When a drive tray is unlatched, its handle should jump out so that anyone can see it is open. This spring does that.

- It sits round the handle's 2 mm pivot pin, in a cradle 4.5 mm in diameter and 7 mm high.
- The handle turns 75° from shut to open. The spring should give at least 30 N mm when shut and still press when open.
- Frame side: a groove near the cradle's lower end supports a leg that runs towards the handle's free end, with its centre 1.75 mm behind the pin's axis.
- Handle side: a flat inner face, 3.6 mm in front of the axis when shut, near the cradle's upper end.
- The handle stays shut for years.
- Yearly need: 300,000.

A torsion spring fits round the pin and needs no other room. It is coiled from 0.7 mm stainless spring steel 301 wire on a 3.5 mm mean diameter, so it is 4.2 mm outside and 2.8 mm inside.

With 7.4 turns, the rate is 190,000 × 0.7⁴ / (64 × 3.5 × 7.4) = 27.5 N mm per radian. A preload of 10° keeps it pressing when open, at about 5 N mm. Shut, it is wound by 85° and gives 41 N mm.

That costs stress: 32 × 41 / (π × 0.7³) = 1,220 MPa before the curve's own addition. Only hard spring wire stands this, and setting after long storage must be tested.

The pitch of 0.75 mm leaves the turns just apart, and the coil is 6.3 mm high. Both legs are straight and 4 mm long. With the handle shut they lie 25° apart, one along the groove and one with its end on the handle's face. The model shows this wound shape. Free, the spring has 7.2 turns and its legs lie 25 + 85 = 110° apart. It must be coiled to that free shape, as one coiled like the model would not press at all.

The model, in FreeCAD:

```python
"""Lever spring, drawn as it sits with the handle shut, not free. About the pivot; wound from the frame's leg up to the lever's."""

import FreeCAD as App
import Part
from FreeCAD import Vector

WIRE, COIL_R, COIL_PITCH, COIL_TURNS, LEG = 0.7, 1.75, 0.75, 7, 4  # torsion spring, 41 N mm with the lever shut
LEVER_LEG = -25
FRAME_LEG = 0
COIL_SWEEP = 360 * COIL_TURNS + 180 + LEVER_LEG - FRAME_LEG
COIL_H = COIL_PITCH * COIL_SWEEP / 360

helix = Part.makeHelix(COIL_PITCH, COIL_H, COIL_R)
helix.rotate(Vector(0, 0, 0), Vector(0, 0, 1), FRAME_LEG + 90)
coil = helix.Edges[0]
start, end = coil.valueAt(coil.FirstParameter), coil.valueAt(coil.LastParameter)
start_dir, end_dir = coil.tangentAt(coil.FirstParameter), coil.tangentAt(coil.LastParameter)
foot = start - start_dir * LEG

path = Part.Wire(
    [
        Part.makeLine(foot, start),
        coil,
        Part.makeLine(end, end + end_dir * LEG),
    ]
)

profile = Part.Wire(Part.makeCircle(WIRE / 2, foot, start_dir))
spring = path.makePipeShell([profile], True, False)

result = spring
Part.show(result)
```
